- The bottom tier of one end wall of a machine enclosure, 4,600 long. It keeps coolant and chips in.
- It stands on the floor. The next tier starts at 1,000 and is screwed down on it from above with M6, in line 31 behind the outer face, at 150, 1,583, 3,017 and 4,450 from the left end.
- Wall depth: 53.5, the same as the neighbouring walls.
- A chip conveyor passes through near the floor, 500 wide and with its underside at 140. It is in place before the panel is lowered over it. Its hood is a flat cover 560 wide, centred 2,110 from the left end as seen from inside, with its top at 383. Its motor's cable, 8 thick, runs along its left side.
- The tiers above, with their share of roof and doors, weigh about 8 kN along the top edge.
- Eight a year.

A tray of 2.66 mild steel sheet does the whole job except at the conveyor, which needs two closing plates: one face with four flanges folded 53.5 deep. It needs a long press brake but no tooling, which suits eight a year.

The conveyor's opening is 570 wide and 385 high and cuts through the bottom flange. The rest of the sheet carries 8,000 / (4,030 × 2.66) = 0.75 MPa. A flat strip 1,000 high would buckle at about 1.3 MPa, and the end flanges add to that. No stiffeners are welded in.

The panel comes down over the hood, so the opening has to be wider than the hood right down to the floor. That alone would leave 140 open under the conveyor and 35 at each side, where coolant and chips get out. Two L-shaped closing plates of the same sheet, pieces of their own, go on the outer face once the panel stands and the cable is laid. Each is 345 long and 378 high, with an upright 63 wide and a foot 138 high. They lap the face by 30, clear the conveyor by 2 and overlap by 60 under it; the left one has a notch for the cable. Three M6 threads on each side of the opening hold them, 15 from its edge, at heights of 60, 200 and 340. A bead of sealant closes the 2 over the hood and what stays open round the conveyor and the cable.

The top flange has four M6 threads for the next tier. The long folds have an inside radius of 8, and the corners are relieved so that the flanges do not collide.

Floor anchors go through 13.5 holes at 220, 1,775, 2,445 and 4,380. The middle two are each 50 from the opening's edge. With the outer two alone, both cut ends of the bottom flange would be loose, 1,605 and 1,985 from the nearest anchor.

CAD program (build123d, mm):

```python
"""Far lower panel, drawn lying on its outer face: x runs from the left end as seen from inside, y up from the floor, z inward."""

import math
from build123d import *

WIDTH, LENGTH, HEIGHT = 4600, 7200, 4850  # enclosure
CENTRE_X = 2110
SHEET = 2.66
TUBE = 50.8
PITCH = {4: 0.7, 5: 0.8, 6: 1, 8: 1.25, 10: 1.5, 12: 1.75, 14: 2, 16: 2, 20: 2.5, 24: 3, 30: 3.5, 42: 4.5}
CLEAR = {4: 4.5, 5: 5.5, 6: 6.6, 8: 9, 10: 11, 12: 13.5, 14: 15.5, 16: 17.5, 20: 22, 24: 26, 30: 33}
COARSE, TIER_SLOT = {5: 5.8, 6: 7, 8: 10}, 11  # ISO 273 coarse; the length of the slots between a wall's tiers
G18 = (9.73, 0.907)
G14 = (13.16, 1.337)
G12 = (20.96, 1.814)
G34 = (26.44, 1.814)
PORT = {G18: (8.8, 10, 5), G14: (11.8, 13, 7), G12: (19, 15, 10), G34: (24.5, 17, 12)}  # ISO 1179 ports: core, depth of the thread; a DIN 906 plug's key
SEAMS, WALL_D, BOLT_IN = (0, 1000, 3930, HEIGHT), SHEET + TUBE, 31  # tiers; depth of a panel; its bolt line
PANEL_BEND = 8
FIXED_END, BACK_W = 1800, LENGTH / 2 - SHEET - TUBE  # where the door opening begins; width of a back panel
FRONT_W, END_BAYS, BACK_BAYS = FIXED_END - WALL_D, 5, 3
SEAM_BOLT_Z = (500, 1200, 2465, 3730, 4700)
CONVEYOR_W = 500
CONVEYOR_H = 240
CONVEYOR_LOW = 260
HOOD_LAP = 30
CUT, ADD = Mode.SUBTRACT, Mode.ADD
PX = (1, 0, 0)
NX = (-1, 0, 0)
PY = (0, 1, 0)
NY = (0, -1, 0)
UP = (0, 0, 1)
DOWN = (0, 0, -1)


def at(x, y, z, way=UP, across=None):
    """A place whose z axis points along way, and whose x axis points across."""
    return Plane((x, y, z), x_dir=across or (PY if abs(way[0]) > 0.5 else PX), z_dir=way).location


def spread(first, last, count):
    return [first + (last - first) * k / (count - 1) for k in range(count)]


def on(frames, places):
    """Each of the places in each of the frames."""
    listed = lambda v: v if isinstance(v, list) else [v]
    return [frame * place for frame in listed(frames) for place in listed(places)]


class Screws:
    """A screwed joint. Each place lies under a head; the thread begins at grip below it."""

    def __init__(self, d, length, grip, places):
        self.d, self.length, self.grip, self.places = d, length, grip, places


class Holes:
    """Like holes. Each place lies at a mouth and points out of it."""

    def __init__(self, d, depth, places, thread=(), seat=()):
        self.d, self.depth, self.places = d, depth, places
        self.thread = thread  # diameter, pitch, depth
        self.seat = seat  # a counterbore above the mouth: diameter, height


def block(x0, x1, y0, y1, z0, z1, mode=ADD):
    with Locations(((x0 + x1) / 2, (y0 + y1) / 2, (z0 + z1) / 2)):
        Box(abs(x1 - x0), abs(y1 - y0), abs(z1 - z0), mode=mode)


def rod(places, d, z0, z1, mode=ADD):
    """A cylinder from z0 to z1 along the z axis of each place."""
    with Locations(*on(places, Pos(0, 0, (z0 + z1) / 2))):
        Cylinder(d / 2, abs(z1 - z0), mode=mode)


def bore(places, d, z0, z1):
    rod(places, d, z0, z1, CUT)


def tapping(joint, through=0):
    """Tapped holes for a screwed joint: blind, or through a wall of that thickness."""
    pitch = PITCH[joint.d]
    deep = through or joint.length - joint.grip + math.ceil(2 * pitch)
    return Holes(round(joint.d - pitch, 1), through or deep + math.ceil(3 * pitch), on(joint.places, Pos(0, 0, -joint.grip)), (joint.d, pitch, deep))


def core_of(thread):
    """Diameter and depth of the hole that a blind thread is tapped in."""
    d, pitch, deep = thread
    return PORT[d, pitch][0] if (d, pitch) in PORT else round(d - pitch, 1), deep + math.ceil(3 * pitch)


def hole_section(holes):
    """Half the section of a hole: counterbore, thread, its core, and the drilling that goes on."""
    steps, top = [(holes.d, holes.depth)], holes.seat[1] if holes.seat else 0
    if holes.thread:
        core = core_of(holes.thread)
        steps = [holes.thread[::2], *[core] * (core[0] > holes.d), *steps]
    points = [(0, top)]
    for d, depth in [(holes.seat[0], 0), *steps] if holes.seat else steps:
        if -depth < points[-1][1]:
            points += [(d / 2, points[-1][1]), (d / 2, -depth)]
    return points + [(0, points[-1][1])]


def drill(*sets):
    forms = [Solid.revolve(outline(Plane.XZ, hole_section(holes)).face(), 360, Axis.Z) for holes in sets]
    add([place * form for holes, form in zip(sets, forms) for place in holes.places], mode=CUT)


def tap(joint, through=0):
    drill(tapping(joint, through))


def outline(plane, points):
    """A polygon on a plane; a third number on a point rounds that corner."""
    with BuildSketch(plane) as sketch:
        Polygon(*[p[:2] for p in points], align=None)
        for radius in sorted({p[2] for p in points if len(p) > 2 and p[2]}):
            corners = [p[:2] for p in points if p[2:] == (radius,)]
            fillet([v for v in sketch.vertices() if any(math.dist((v.X, v.Y), c) < 1e-4 for c in corners)], radius)
    return sketch.sketch


def square_to(axis, a):
    """The sketch plane across an axis, and that axis. Sketch points are X: (y, z), Y: (x, z), Z: (x, y)."""
    return {"X": (Plane.YZ.offset(a), PX), "Y": (Plane.XZ.offset(-a), PY), "Z": (Plane.XY.offset(a), UP)}[axis]


def prism(axis, points, a0, a1, mode=ADD):
    plane, way = square_to(axis, min(a0, a1))
    extrude(outline(plane, points), amount=abs(a1 - a0), dir=way, mode=mode)


def beside(points, gap):
    """The polyline that runs at gap to the left of the given one."""
    ways = [(Vector(b) - Vector(a)).normalized() for a, b in zip(points, points[1:])]
    shifts = [(a + b) * (gap / (1 + a.dot(b))) for a, b in zip([ways[0], *ways], [*ways, ways[-1]])]
    return [(p[0] - s.Y, p[1] + s.X) for p, s in zip(points, shifts)]


def bend_radius(t):
    return 3 if t < 4 else math.ceil(1.25 * t)


def folded(axis, line, t, a0, a1):
    """Sheet bent along a polyline, which is one of its faces; the metal lies to the left. A third number on a point is its inside radius."""
    points, radii = [p[:2] for p in line], [p[2] if len(p) > 2 else bend_radius(t) for p in line[1:]]
    other = beside(points, t)
    left = [(b[0] - a[0]) * (c[1] - b[1]) > (b[1] - a[1]) * (c[0] - b[0]) for a, b, c in zip(points, points[1:], points[2:])]
    near = [points[0], *[(*p, r + t if turn else r) for p, r, turn in zip(points[1:], radii, left)], points[-1]]
    far = [other[0], *[(*p, r if turn else r + t) for p, r, turn in zip(other[1:], radii, left)], other[-1]]
    prism(axis, near + far[::-1], a0, a1)


def tray(width, height, depth, t, radius=None):
    """A panel on z = 0 from the origin, with four flanges folded up and relieved corners."""
    radius = radius or bend_radius(t)
    relief = radius + t + 0.5
    folded("Y", [(0, depth), (0, 0, radius), (width, 0, radius), (width, depth)], t, relief, height - relief)
    folded("X", [(0, depth), (0, 0, radius), (height, 0, radius), (height, depth)], t, relief, width - relief)


END_WALLS = [at(WIDTH, 0, 0, PY, NX), at(0, LENGTH, 0, NY, PX)]
BACK_WALLS = [at(0, y, 0, PX, PY) for y in (WALL_D, LENGTH / 2)]
FRONT_WALLS = [at(WIDTH, y, 0, NX, NY) for y in (FIXED_END, LENGTH - WALL_D)]
WALLS = [(END_WALLS, WIDTH, END_BAYS), (BACK_WALLS, BACK_W, BACK_BAYS), (FRONT_WALLS, FRONT_W, 2)]


def seam_bolts(width, seams=SEAMS[1:3]):
    return Screws(6, 10, SHEET, [at(x, z + SHEET, BOLT_IN, PY) for z in seams for x in spread(150, width - 150, round(width / 1400) + 1)])


TIER_SCREWS = Screws(6, 10, SHEET, [p for frames, width, _ in WALLS for p in on(frames, seam_bolts(width).places)])


def tier_at(wall, tier):
    return wall * Pos(0, SEAMS[tier], 0)


def wall_panel(wall, width, tier):
    """One tier of a wall, with its bolt holes. Gives the enclosure's origin as seen from the panel."""
    tray(width, SEAMS[tier + 1] - SEAMS[tier], WALL_D, SHEET, PANEL_BEND)
    origin = tier_at(wall, tier).inverse()
    if tier > 0:
        with BuildSketch(Plane.XZ, mode=Mode.PRIVATE) as slots:
            with Locations(*[(place.position.X, BOLT_IN) for place in seam_bolts(width, [0]).places]):
                SlotOverall(TIER_SLOT, CLEAR[TIER_SCREWS.d])
        extrude(slots.sketch, amount=-SHEET, mode=CUT)
    if tier < 2:
        tap(seam_bolts(width, [SEAMS[tier + 1] - SEAMS[tier]]), SHEET)
    if tier == 0:  # floor anchors
        bore([at(x, 0, BOLT_IN, PY) for x in (220, width / 2 - 400, width - 220)], 13.5, 0, SHEET)
    if width != WIDTH:
        bore([at(0, z - SEAMS[tier], BOLT_IN, PX) for z in SEAM_BOLT_Z if SEAMS[tier] < z < SEAMS[tier + 1]], COARSE[8], 0, width)
    return origin


def opening(origin, x0, x1, y0, y1, z0, z1):
    with Locations(origin):
        block(x0, x1, y0, y1, z0, z1, CUT)


CONVEYOR_GAP = (CENTRE_X - CONVEYOR_W / 2 - HOOD_LAP - 5, CENTRE_X + CONVEYOR_W / 2 + HOOD_LAP + 5)  # the opening's edges
# They hold the two closing plates on the outer face
CLOSING_SCREWS = Screws(6, 10, SHEET, [at(x, y, -SHEET, DOWN) for x in (CONVEYOR_GAP[0] - 15, CONVEYOR_GAP[1] + 15) for y in (60, 200, 340)])


with BuildPart() as panel:
    origin = wall_panel(END_WALLS[1], WIDTH, 0)
    opening(origin, *CONVEYOR_GAP, LENGTH - WALL_D, LENGTH, 0, CONVEYOR_LOW + CONVEYOR_H / 2 + 5)
    bore([at(x, 0, BOLT_IN, PY) for x in (CONVEYOR_GAP[0] - 50, CONVEYOR_GAP[1] + 50)], 13.5, 0, SHEET)  # floor anchors, for the middle one that the opening takes away
    tap(CLOSING_SCREWS, SHEET)

result = panel.part
```
